An arm's elbow rises through a slot in a printer's deck when the arm goes home. A support over the slot must hold a microswitch and stop the arm. Datum: deck top, on the arm's centre line, 226 from the printer's centre; x outward, z up, mm.
- The slot is 74 wide; the moving elbow is 65 wide.
- M3 threads in the deck at 49 to either side.
- At the stop, two arm plates, 8 either side of centre, peak at z = 19.9. Each meets a rubber pad, 8 across and 3 thick.
- The switch is 20 × 6.4 × 10, with its middle at x = −17 and its lower face at z = 19.6. Two M2 holes, 9.5 apart, lie 7.3 above that face. It must be adjustable up and down by 1 or more.
- A stalled motor lifts with 37 N.
- The lid is at z = 93.
- 600 a year.

An arch with a tab at its side suits nylon powder printing: PA12, no tool, and all features in one piece.

The beam's underside is at 22.85 mm, the arm's peak plus the 3 mm pads. The legs stand 39 mm either side of the centre, which leaves 6.5 mm to the elbow. Beam and legs are 5 mm thick and 12 mm wide. With 37 N in the middle of a 78 mm span, the moment is 722 N mm and the stress 722 / 50 = 14 MPa, well below what PA12 bears.

Feet 4 mm thick reach out to the screws at 49 mm. The top corners are rounded by 6 mm outside and 3 mm inside.

The switch sits inward of the beam, against a tab 7 mm thick that grows from the beam's side. Two upright slots in the tab let the M2 screws shift by 2.5 mm in all, so home can be set without shims.

The part in CadQuery (millimetres):

```python
"""Switch bridge. Spans the elbow's slot, with the home switch at its side and two rubber pads beneath."""

from math import radians, sin
import cadquery as cq

PLATE = 4
DECK_Z = 540
DECK_TOP = DECK_Z + PLATE
SHOULDER_Z = 468
ARM_L = 135
HOME = 40
OVERRUN = 0.6
ELBOW_Z = SHOULDER_Z + ARM_L * sin(radians(HOME))
ARM_TIP_D = 16
SPACER_D = 12
BRIDGE_W = 12
BRIDGE_LEG = 39
BRIDGE_T = 5
PAD = (8, 3)
BRIDGE_CLEAR = SHOULDER_Z + ARM_L * sin(radians(HOME + OVERRUN)) + ARM_TIP_D / 2 + PAD[1] - DECK_TOP
BRIDGE_SCREW, SWITCH, SWITCH_X, SWITCH_HOLES, SWITCH_HOLE_Z = 49, (20, 6.4, 10), -17, 9.5, 7.3  # subminiature micro switch
SWITCH_CLICK, SWITCH_SETTING, SWITCH_TAB = 2.8, 2.5, 7  # it clicks with its lever so far below its face, and is set in slots
SWITCH_Z = ELBOW_Z + SPACER_D / 2 + SWITCH_CLICK - DECK_TOP
CLEAR = {2: 2.4, 3: 3.4, 4: 4.5, 5: 5.5}
BOTH = (-1, 1)

arch = (
    cq.Workplane("XY")
    .box(BRIDGE_W, 2 * (BRIDGE_LEG + BRIDGE_T), BRIDGE_CLEAR + BRIDGE_T, centered=(True, True, False))
    .edges("|X and >Z")
    .fillet(6)
)
feet = cq.Workplane("XY").box(BRIDGE_W, 2 * (BRIDGE_SCREW + 5), PLATE, centered=(True, True, False))
opening = cq.Workplane("XY").box(BRIDGE_W, 2 * BRIDGE_LEG, 2 * BRIDGE_CLEAR).edges("|X").fillet(3)
tab = (
    cq.Workplane("XY")
    .box(SWITCH[0] / 2 - SWITCH_X, SWITCH_TAB, SWITCH[2], centered=False)
    .translate((SWITCH_X - SWITCH[0] / 2, SWITCH[1] / 2, BRIDGE_CLEAR))
)
screws = (
    cq.Workplane("XY")
    .pushPoints([(0, s * BRIDGE_SCREW) for s in BOTH])
    .circle(CLEAR[3] / 2)
    .extrude(PLATE)
)
slots = (
    cq.Workplane("XZ")
    .workplane(offset=-SWITCH[1] / 2)
    .pushPoints([(SWITCH_X + s * SWITCH_HOLES / 2, SWITCH_Z + SWITCH_HOLE_Z) for s in BOTH])
    .slot2D(SWITCH_SETTING + CLEAR[2], CLEAR[2], 90)
    .extrude(-SWITCH_TAB)
)
bridge = arch.union(feet).cut(opening).union(tab).cut(screws).cut(slots)

result = bridge
```
